- Fixes a swivel caster to furniture and is the pivot post of its swivel. 500,000 a year.
- Datum: z = 0 is the top of the bearing plates, upward positive.
- Above: the frame's underside lies at z = 6. It has an M10 x 1.5 tapped hole, its mouth chamfered to 10 mm, or an 11 mm hole for a nut. The thread must reach 25 to 35 mm past that face.
- Below: two hardened steel plates with 9.1 mm holes fill z = 0 to −4. They must be held tight against each other for good. The lower one's underside is flat over 13.4 mm.
- The upper plate is flat over 22 mm, then rises to z = 2.
- Tightened to 20 N m with a 3 mm thick spanner from the side.
- Worst load: 19 N m of bending at the frame, and 2.3 kN pulling the plates off downward.
- Indoors, sometimes damp.

The part has to clamp in both directions: up against the frame, and down round the plates. I make it in one piece, cold headed from C10C and zinc plated. Turning it from hexagon bar would waste about half the steel.

A 14 mm hexagon collar, 5.5 high, stands on the plates. A 13 mm round face on top of it meets the frame at z = 6. At 20 N m the thread pulls about 10 kN, and this seat, central round an 11 mm hole, opens only at 28 N m, above the 19 required.

The threaded end reaches 30 mm past the frame's face and has a chamfered tip. At its foot a relief of 8.2 mm lets the collar seat on a tapped hole; the chamfer in the hole's mouth clears the relief's 0.8 radius.

The 9 mm shank passes through the plates. Its plain tail, 4.3 mm long, is spread by orbital riveting into a head 12 mm across and 2.4 thick, inside the 13.4 mm flat. The steel stays soft for that. The 2.3 kN pull gives 36 MPa in the shank.

The part in CadQuery (millimetres):

```python
"""Stem. Threaded stem and kingpin in one. Orbital riveting spreads its plain tail into the head without swelling the shank."""

from math import cos, radians, tan
import cadquery as cq

SEAT_Z = 6
THREAD_D, PITCH, THREAD_L = 10, 1.5, 30
TIP_CHAMFER, DIMPLE_D, DIMPLE_H = 0.8, 6.5, 0.5
NECK_D, NECK_R = 8.2, 0.8
COLLAR_AF, COLLAR_H, SEAT_D, HEX_LAND = 14, 5.5, 13, 0.1
SHANK_D = 9
RIVET_D = 12
RIVET_H = 2.4
RACE_T = 2


def hexagon(across_flats, height):
    """A hexagon on z = 0, its corners chamfered at 30 degrees."""
    edge_r, reach = across_flats / 2 - HEX_LAND, height / 2 / tan(radians(30))
    envelope = (
        cq.Workplane("XZ")
        .polyline([(0, 0), (edge_r, 0), (edge_r + reach, height / 2), (edge_r, height), (0, height)])
        .close()
        .revolve(360, (0, 0, 0), (0, 1, 0))
    )
    return cq.Workplane("XY").polygon(6, across_flats / cos(radians(30))).extrude(height).intersect(envelope)


riveted = True

grip_z, neck_z, tip_z = -2 * RACE_T, SEAT_Z + PITCH, SEAT_Z + THREAD_L
shaft = (
    cq.Workplane("XZ")
    .moveTo(0, grip_z)
    .lineTo(SHANK_D / 2, grip_z)
    .lineTo(SHANK_D / 2, 0)
    .lineTo(SEAT_D / 2, 0)
    .lineTo(SEAT_D / 2, SEAT_Z)
    .lineTo(NECK_D / 2 + NECK_R, SEAT_Z)
    .tangentArcPoint((NECK_D / 2, SEAT_Z + NECK_R), relative=False)
    .lineTo(NECK_D / 2, neck_z)
    .lineTo(THREAD_D / 2, neck_z + (THREAD_D - NECK_D) / 2)
    .lineTo(THREAD_D / 2, tip_z - TIP_CHAMFER)
    .lineTo(THREAD_D / 2 - TIP_CHAMFER, tip_z)
    .lineTo(DIMPLE_D / 2, tip_z)
    .lineTo(0, tip_z - DIMPLE_H)
    .close()
    .revolve(360, (0, 0, 0), (0, 1, 0))
)

tail_d = RIVET_D if riveted else SHANK_D
tail = cq.Workplane("XY").workplane(offset=grip_z).circle(tail_d / 2).extrude(-RIVET_H * (RIVET_D / tail_d) ** 2)

result = hexagon(COLLAR_AF, COLLAR_H).union(shaft).union(tail).edges("<Z").fillet(NECK_R)
```
